A link joins a SCARA robot's shoulder to its elbow, 300 mm away. From the datum, the shoulder reducer's top face (Ø85 pilot, sixteen M4 on Ø77), the elbow reducer's face lies 52 mm up and looks down (Ø70 pilot, sixteen M3 on Ø62). Below, a stop piece on two 10 mm pins, 83 mm from the shoulder and 22 mm apart, with M6 at 65 and 97 mm, brings 19 kN; above, a forearm lug 11 mm wide swings at 43 mm radius, down to 9.5 mm below the elbow's face, and strikes urethane blocks with 5 kN. A 12 mm lid closes the top, with twelve M5 threads and two 6 mm pin holes. Two urethane buffers beside the stop piece, 36 by 26 mm, bulge upward when struck. A 1.5 mm sheet cover with four M3 screws on Ø83 closes the elbow from below; with it off, a 4 mm gauge pin passes up through the link into the lug, to set the elbow's zero. Fixed parts pass 4 mm below the datum, the forearm 6 mm above the elbow's face. A jammed tool pulls with 370 N, 265 mm from the elbow; 200 links a year.

With the elbow bent square, 370 N at 265 mm twists the link with 98 N m. An open channel is soft in twist, so the link is a channel shaped to be closed by its lid. At 200 a year it is milled from 6061-T6 plate and needs no tooling.

It fills the height between its neighbours: 60 mm, from 3 mm below the datum to 5 mm above the elbow's face. The ends are R64 and R52. Pockets leave 5 mm walls, and 5 mm floors from the stop piece to the elbow, with 12 mm webs between them and R10 corners for a stout cutter. As a closed box, the walls see under 2 MPa of shear from the twist.

The reducers need thicker seats: 16 mm at the shoulder, 20 mm at the elbow. A ring track 12 mm wide clears the lug by 2.5 mm below, and an uncut web in it backs the urethane blocks. Bosses along the walls carry the lid's screws, which enter from below.

The part in CadQuery (millimetres):

```python
"""Inner arm; x runs from the shoulder's axis, J1, to the elbow's, J2, and z = 0 is its underside, 3 mm below the datum."""

import math
import cadquery as cq

ARM_LENGTH = 300  # J1 to J2
PITCH = {3: 0.5, 4: 0.7, 5: 0.8, 6: 1, 36: 2}
CLEAR = {3: 3.4, 4: 4.5, 5: 5.5, 6: 6.6}
COUNTERBORE = {4: 8, 5: 9.5, 6: 11}
LEAD_IN = 0.5  # chamfer of pilots and seats
RIM_BREAK = 0.2
SQUEEZE = 0.5  # of the elbow's urethane blocks in their seats, which are smaller by this much
DOWEL_D, TIGHT, SLIP = 4, 0.02, 0.03  # stock reamers: under size where a dowel is pressed in, over size where a pair slides in
SEAL_GROOVES = {1: (1.5, 0.8), 1.5: (2, 1.2)}  # width and depth by the O-ring's cord, which is squeezed by a fifth; an O-ring is (bore, cord)


class Hat:
    """Catalogue sizes of a hat-type strain wave unit with its crossed roller bearing (the SHF-2SH pattern)."""

    def __init__(self, screw, spline_d, spline_pcd, spline_seal):
        self.screw = screw
        self.spline_d = spline_d
        self.spline_pcd = spline_pcd
        self.spline_seal = spline_seal


SPLINE_SCREWS = 16
J1_HAT = Hat(screw=4, spline_d=85, spline_pcd=77, spline_seal=(67, 1.5))
STOP_PIN_D = 10
BUFFER_TURN, BUFFER_R, BUFFER_FACE = 20, 75, 17  # a buffer's face is turned from the arm's axis, and lies off J1; its middle is BUFFER_R along it
BUFFER_W = 36
BUFFER_T = 26
BUFFER_RELIEF = 4
STRIKER_SCREWS, STRIKER_PINS = [(65, 0), (97, 0)], [(83, -11), (83, 11)]  # the blow's line runs between the pins
ARM_H = 60
ARM_R1 = 64
ARM_R2 = 52
ARM_EDGE = 2
LID_T = 12
LID_INSET = 3
LID_END_R, LID_CORNER_R = 50.5, 4.5
LID_SCREW_X, LID_DOWEL_X, LID_SCREW_INSET = (110, 144, 178, 212, 246, 262), (20,), 9.5
LID_SCREWS, LID_DOWELS = (
    [(x, side * (ARM_R1 - LID_SCREW_INSET - (ARM_R1 - ARM_R2) * x / ARM_LENGTH)) for x in row for side in (-1, 1)] for row in (LID_SCREW_X, LID_DOWEL_X)
)
LID_SCREW_SINK = 25
LID_DOWEL_D = 6
LID_DOWEL_SEAT = 13
ARM_WALL, ARM_POCKET_R, ARM_BOSS_R, ARM_BOSS_BLEND = 5, 10, 7, 8.5
ARM_SEAT_Z, ARM_HUB_T, ARM_ROOT_T, ARM_SUMP_D, ARM_SUMP = 3, 16, 16, 56, 2  # over the J1 reducer
ARM_POCKETS = [(-ARM_R1, 104, ARM_SEAT_Z + ARM_HUB_T), (54, 104, ARM_ROOT_T), (116, 172, ARM_WALL), (184, 240, ARM_WALL)]  # from, to, floor
ELBOW_SINK, ELBOW_SEAT_T, ELBOW_ROOM_D, ELBOW_SUMP_D, ELBOW_SUMP = 5, 20, 72, 40, 4
ELBOW_COVER_D, ELBOW_COVER_T, ELBOW_COVER_PCD = 93, 1.5, 83
J2_HAT = Hat(screw=3, spline_d=70, spline_pcd=62, spline_seal=(54.5, 1))
GROOVE_R, GROOVE_W, GROOVE_DEPTH, GROOVE_CORNER = 43, 12, 17, 3.25
BUMP_ANGLE = 166
BUMP_W = 9.5
BUMP_T = 14
BUMP_SINK = 4
MASTER_DEPTH = 8
MASTER_CLEAR = 5
BUTTON_THREAD = 8


def turned(*outline):
    """A solid of revolution about z, from its (radius, z) outline."""
    return cq.Workplane("XZ").polyline(outline).close().revolve(360, (0, 0, 0), (0, 1, 0))


def bore(d, depth, lead=0):
    """A flat-bottomed or through bore that goes down from where it is placed, with a lead-in if it is a seat."""
    mouth = [(d / 2 + lead, 0), (d / 2, -lead)] if lead else [(d / 2, 0)]
    return turned((0, 0), *mouth, (d / 2, -depth), (0, -depth))


def drill_depth(d, thread):
    """Full-diameter depth of the tap drill under a blind thread."""
    return thread + 2 * PITCH[d]


def tapped_hole(d, thread):
    """A blind metric thread, with the tap drill's run-out and point below it."""
    core, depth = (d - PITCH[d]) / 2, drill_depth(d, thread)
    return turned((0, 0), (d / 2, 0), (d / 2, -thread), (core, -thread), (core, -depth), (0, -depth - 0.36 * core))


def dowel_hole(d, depth):
    """A blind reamed hole, with the drill's run-out and point below it."""
    r, core = d / 2, round(d) / 2 - 0.1
    return turned((0, 0), (r + 0.3, 0), (r, -0.3), (r, -depth), (core, -depth), (core, -depth - 0.6), (0, -depth - 0.6 - 0.36 * core))


def seal_groove(seal):
    """The face groove that seats an O-ring."""
    width, depth = SEAL_GROOVES[seal[1]]
    inner, outer = ((sum(seal) + side * width) / 2 for side in (-1, 1))
    return turned((inner, 0), (outer, 0), (outer, -depth), (inner, -depth))


def on_top(points, z, tool):
    """Copies of a tool that go down from z."""
    return cq.Workplane("XY", origin=(0, 0, z)).pushPoints(points).eachpoint(lambda place: tool.val().moved(place), True)


def underneath(points, z, tool):
    """Copies of a tool that go up from z."""
    return on_top(points, z, tool.rotate((0, 0, 0), (1, 0, 0), 180))


def through(points, d):
    return cq.Workplane("XY").pushPoints(points).circle(d / 2).extrude(ARM_H)


def ring(pcd, count, start=0, x=0):
    """Points of a bolt circle."""
    return [(x + pcd / 2 * math.cos(a), pcd / 2 * math.sin(a)) for a in (math.radians(start + 360 * k / count) for k in range(count))]


def swung(angle, x, y=0):
    """A point turned about the origin."""
    a = math.radians(angle)
    return x * math.cos(a) - y * math.sin(a), x * math.sin(a) + y * math.cos(a)


def both_sides(*points):
    """An outline that is symmetric about x, from its half at +y, anticlockwise."""
    return [*points, *[(x, -y) for x, y in points[::-1]]]


J1, J2 = (0, 0), (ARM_LENGTH, 0)
J2_MASTER = (ARM_LENGTH + GROOVE_R, 0)
J1_SPLINE_HOLES, J2_SPLINE_HOLES = (ring(hat.spline_pcd, SPLINE_SCREWS, x=x) for hat, x in ((J1_HAT, 0), (J2_HAT, ARM_LENGTH)))
ELBOW_COVER_HOLES = ring(ELBOW_COVER_PCD, 4, 45, ARM_LENGTH)


def arm_plan(inset=0, z=0):
    """Two half-round ends and their tangents."""
    lean = math.asin((ARM_R1 - ARM_R2) / ARM_LENGTH)
    r1, r2 = ARM_R1 - inset, ARM_R2 - inset
    (x1, y1), (x2, y2) = [(x + r * math.sin(lean), r * math.cos(lean)) for x, r in ((0, r1), (ARM_LENGTH, r2))]
    return (
        cq.Workplane("XY", origin=(0, 0, z))
        .moveTo(x1, -y1)
        .lineTo(x2, -y2)
        .threePointArc((ARM_LENGTH + r2, 0), (x2, y2))
        .lineTo(x1, y1)
        .threePointArc((-r1, 0), (x1, -y1))
        .close()
    )


def lid_seat():
    """The arm's cover ends under the forearm, in an arc about J2."""
    z = ARM_H - LID_T
    end = cq.Workplane("XY", origin=(ARM_LENGTH, 0, z)).circle(LID_END_R).extrude(LID_T)
    return arm_plan(LID_INSET, z).extrude(LID_T).cut(end).edges("|Z").edges(">X").fillet(LID_CORNER_R)


def arm_room(x0, x1, floor):
    """A pocket of the arm; its walls swell into bosses for the cover's screws and dowels."""
    height = ARM_H - LID_T - floor
    span = cq.Workplane("XY", origin=((x0 + x1) / 2, 0, floor)).rect(x1 - x0, 2 * ARM_R1).extrude(height)
    room = (
        arm_plan(ARM_WALL, floor)
        .extrude(height)
        .intersect(span)
        .edges("|Z")
        .filter(lambda e: min(abs(e.Center().x - x0), abs(e.Center().x - x1)) < 0.01)
        .fillet(ARM_POCKET_R)
    )
    for x, y in [point for point in LID_SCREWS + LID_DOWELS if x0 < point[0] < x1]:
        boss = cq.Workplane(cq.Plane((x, y, floor), (0, y, 0), (0, 0, 1))).circle(ARM_BOSS_R).extrude(height)
        room = (
            room.cut(boss)
            .edges("|Z")
            .filter(lambda e: math.dist((e.Center().x, e.Center().y), (x, y)) < ARM_BOSS_R + 0.01)
            .fillet(ARM_BOSS_BLEND)
        )
    return room


def striker_track():
    """A ring about J2, parted by the web that backs both urethane blocks."""
    plane = cq.Workplane("XY", origin=(ARM_LENGTH, 0, track_floor))
    web = plane.polyline(both_sides(*[swung(BUMP_ANGLE, GROOVE_R + side * GROOVE_W, BUMP_T / 2) for side in (-1, 1)])).close().extrude(GROOVE_DEPTH)
    return (
        cq.Workplane("XY", origin=(ARM_LENGTH, 0, track_floor))
        .circle(GROOVE_R + GROOVE_W / 2)
        .circle(GROOVE_R - GROOVE_W / 2)
        .extrude(GROOVE_DEPTH)
        .cut(web)
        .edges("|Z")
        .filter(lambda e: abs(e.Center().y) > 0.01)
        .fillet(GROOVE_CORNER)
    )


def rounded_block(width, length, height, corner):
    return cq.Workplane("XY").rect(width, length).extrude(height).edges("|Z").fillet(corner)


elbow_seat, track_floor = ARM_H - ELBOW_SINK, ARM_H - GROOVE_DEPTH
arm = arm_plan().extrude(ARM_H)
arm = arm.faces(">Z").edges().fillet(ARM_EDGE)
arm = arm.faces("<Z").edges().chamfer(LEAD_IN)
arm = arm.cut(lid_seat())
lid_rim = [edge for wire in arm.faces(">Z").val().innerWires() for edge in wire.Edges()]
arm = arm.newObject(lid_rim).chamfer(RIM_BREAK)
for x0, x1, floor in ARM_POCKETS:
    arm = arm.cut(arm_room(x0, x1, floor))
arm = (
    arm.cut(underneath(LID_SCREWS, 0, bore(COUNTERBORE[5], LID_SCREW_SINK, RIM_BREAK)))
    .cut(underneath(LID_SCREWS, 0, bore(CLEAR[5], ARM_H - LID_T)))
    .cut(on_top(LID_DOWELS, ARM_H - LID_T, dowel_hole(LID_DOWEL_D - TIGHT, LID_DOWEL_SEAT)))
)

# shoulder
arm = (
    arm.cut(underneath([J1], 0, bore(J1_HAT.spline_d, ARM_SEAT_Z, LEAD_IN)))
    .cut(underneath([J1], 0, bore(ARM_SUMP_D, ARM_SEAT_Z + ARM_SUMP)))
    .cut(underneath([J1], ARM_SEAT_Z, seal_groove(J1_HAT.spline_seal)))
    .cut(through(J1_SPLINE_HOLES, CLEAR[J1_HAT.screw]))
    .cut(through(STRIKER_SCREWS, CLEAR[6]))
    .cut(underneath(STRIKER_PINS, 0, bore(STOP_PIN_D + SLIP, ARM_ROOT_T, LEAD_IN)))
)
for side in (-1, 1):
    middle = swung(side * BUFFER_TURN, BUFFER_R, side * (BUFFER_FACE - BUFFER_T / 2))
    relief = (
        rounded_block(BUFFER_W + 2, BUFFER_T - 6, BUFFER_RELIEF, 3.5)
        .rotate((0, 0, 0), (0, 0, 1), side * BUFFER_TURN)
        .translate((*middle, 0))
    )
    arm = (
        arm.cut(relief)
        .faces("<Z")
        .edges()
        .filter(lambda e: math.dist((e.Center().x, e.Center().y), middle) < BUFFER_W / 2 + 3)
        .chamfer(RIM_BREAK)
    )

# elbow
arm = (
    arm.cut(on_top([J2], ARM_H, bore(J2_HAT.spline_d, ELBOW_SINK, LEAD_IN)))
    .cut(on_top([J2], ARM_H, bore(ELBOW_SUMP_D, ELBOW_SINK + ELBOW_SUMP)))
    .cut(on_top([J2], elbow_seat, seal_groove(J2_HAT.spline_seal)))
    .cut(underneath([J2], 0, bore(ELBOW_COVER_D, ELBOW_COVER_T, RIM_BREAK)))
    .cut(underneath([J2], 0, bore(ELBOW_ROOM_D, elbow_seat - ELBOW_SEAT_T)))
    .cut(underneath(ELBOW_COVER_HOLES, ELBOW_COVER_T, tapped_hole(3, BUTTON_THREAD)))
    .cut(through(J2_SPLINE_HOLES, CLEAR[J2_HAT.screw]))
)
arm = (
    arm.cut(striker_track())
    .faces(">Z")
    .edges()
    .filter(lambda e: abs(math.dist((e.startPoint().x, e.startPoint().y), J2) - GROOVE_R) < GROOVE_W / 2 + 0.01)
    .chamfer(RIM_BREAK)
)
for side in (-1, 1):
    bump_seat = (
        rounded_block(BUMP_W - SQUEEZE, BUMP_T - SQUEEZE, BUMP_SINK, GROOVE_CORNER)
        .translate((GROOVE_R, 0, track_floor - BUMP_SINK))
        .rotate((0, 0, 0), (0, 0, 1), side * BUMP_ANGLE)
        .translate((ARM_LENGTH, 0, 0))
    )
    arm = arm.cut(bump_seat)
arm = arm.cut(on_top([J2_MASTER], track_floor, bore(DOWEL_D, track_floor, 0.3)))
arm = arm.cut(underneath([J2_MASTER], 0, bore(MASTER_CLEAR, track_floor - 2 * MASTER_DEPTH)))

result = arm
```
